A toy's drive axle needs the driven half of a slipping clutch, 100,000 a year. It must turn with the axle, a 2 mm hexagon, and slide onto it by hand at assembly, with the end away from the gear first.

Take its working face as zero and measure away from the gear that drives it. That acetal gear's face stands 0.1 mm before zero. It carries six equal ramps, 0.6 high, between radii 3.8 and 5.8, each 2.4 wide at the foot and 0.8 at the top. Its hub, up to 4.3 across, reaches to 3.7. A spring behind the gear presses with about 3.5 N, and your piece passes that thrust to the end of a 4.4 mm journal at 8.5. The journal's bearing, 4.55 across, begins at 8.1. The clutch transmits 40 mN m and then clicks over. Other shafts leave a radius of 8 mm. It runs dry.

The piece takes torque on one face, turns the axle and passes on thrust, and each end is shaped for its job. Moulded acetal forms the pockets and the hexagon without machining. Dry against the acetal gear it is a poor pair, with more friction and wear than unlike plastics have. The two slide only while the clutch slips, so acetal stays for the first mouldings, but these must show that the clutch still slips near 40 mN m after long clicking. If it doesn't, mould this piece in PA6 and set the spring anew.

The front is a disc 12 mm across and 2.5 thick. Its six pockets have the same flanks as the ramps and run out through the rim, so the full length of each ramp bears. They are 0.5 deep, so the ramps stand on their floors and keep the 0.1 mm gap between the faces, while the flanks carry the torque.

A recess, 4.5 across and 4 deep, clears the gear's hub, with a 6.6 mm boss round it for about 1 mm of wall. Behind it, a hexagon of 2.05 mm engages the axle over about 4.2 mm and slides on by hand. Its chamfer, 0.3 mm at 45 degrees, lies at the tail's mouth, which meets the axle first. With only 0.05 mm to spare across the flats, the axle would catch on a sharp mouth there, and a chamfer at the recess's floor, where the axle comes out, would guide nothing. The tail is 4.2 mm across, so it enters the journal's bearing with 0.35 mm to spare on the diameter, and it ends at 8.5 mm to carry the spring's thrust, on a ring nearly 0.8 mm wide round the chamfer.

CAD program (build123d, mm):

```python
"""Clutch. Keyed by the axle's hexagon; its hub passes the spring's thrust on to the journal."""

import math
from build123d import *

DRAFT = 0.6
JOURNAL = 4.4
HEX_SLIDE = 2.05
OUTPUT_Y = -1.4
OUTPUT_FACE, DOGS, DOG_H, DOG_RADII, CLUTCH_T = 3.2, 6, 0.6, (3.8, 6), 2.5
OUTPUT_HUB, OUTPUT_HUB_L = 4.2, 3.8  # reaches into the clutch, and keeps the sliding gear from cocking
JOURNAL_Y = 10.4
CLUTCH_Y = OUTPUT_Y + OUTPUT_FACE + 0.1


def tan(degrees):
    return math.tan(math.radians(degrees))


def polar(radius, degrees):
    return radius * math.cos(math.radians(degrees)), radius * math.sin(math.radians(degrees))


def post(d, root, tip, x=0, y=0, draft=DRAFT):
    """A boss or core pin along z: d across at its tip, and wider toward its root by the draft."""
    place = Plane((x, y, root), x_dir=(1, 0, 0), z_dir=(0, 0, tip - root))
    if not draft:
        return Solid.make_cylinder(d / 2, abs(tip - root), place)
    return Solid.make_cone(d / 2 + abs(tip - root) * tan(draft), d / 2, abs(tip - root), place)


def lead_in(d, z, way, by=0.3):
    """The chamfer at the mouth of a bore of d on the z axis; way points into the bore."""
    return post(d - 0.6, z - way * 0.1, z + way * (by + 0.3), draft=45)


def grown(points, by):
    """The polygon with every side moved outward."""
    sides = list(zip(points, points[1:] + points[:1]))
    sense = math.copysign(1, sum(a[0] * b[1] - a[1] * b[0] for a, b in sides))
    normals = [Vector(b[1] - a[1], a[0] - b[0]).normalized() * sense for a, b in sides]
    return [tuple(Vector(p) + (m + n) * (by / (1 + m.dot(n))))[:2] for p, m, n in zip(points, normals[-1:] + normals, normals)]


def prism(points, root, tip, draft=DRAFT):
    """A wall or pocket along z: the polygon at its tip, and wider toward its root by the draft."""
    ends = ((grown(points, abs(tip - root) * tan(draft)), root), (points, tip))
    return Solid.make_loft([Wire.make_polygon([(x, y, z) for x, y in outline]) for outline, z in ends], ruled=True)


def hexagon(flats, z0, z1):
    return prism([polar(flats / math.sqrt(3), 60 * k) for k in range(6)], z0, z1, 0)


def dogs(z, longer=0):
    """The ramps of the slip clutch, 37 degrees steep."""
    ramp = Plane.YZ * prism([(-1.2, z), (1.2, z), (0.4, z + DOG_H), (-0.4, z + DOG_H)], DOG_RADII[0] - longer, DOG_RADII[1] - 0.2 + 2 * longer, 0)
    return [Rot(0, 0, 360 * k / DOGS) * ramp for k in range(DOGS)]


with BuildPart() as clutch:
    add([post(2 * DOG_RADII[1], 0, CLUTCH_T, draft=0), post(OUTPUT_HUB + 2.4, CLUTCH_T, OUTPUT_HUB_L + 1.4), post(JOURNAL - 0.2, CLUTCH_T, JOURNAL_Y - CLUTCH_Y)])
    add([*dogs(OUTPUT_Y + OUTPUT_FACE - CLUTCH_Y, 0.4), hexagon(HEX_SLIDE, -1, 10), post(OUTPUT_HUB + 0.3, -1, OUTPUT_HUB_L + 0.2)], mode=Mode.SUBTRACT)
    add(lead_in(HEX_SLIDE, JOURNAL_Y - CLUTCH_Y, -1), mode=Mode.SUBTRACT)  # the tail goes onto the axle first

result = clutch.part
```
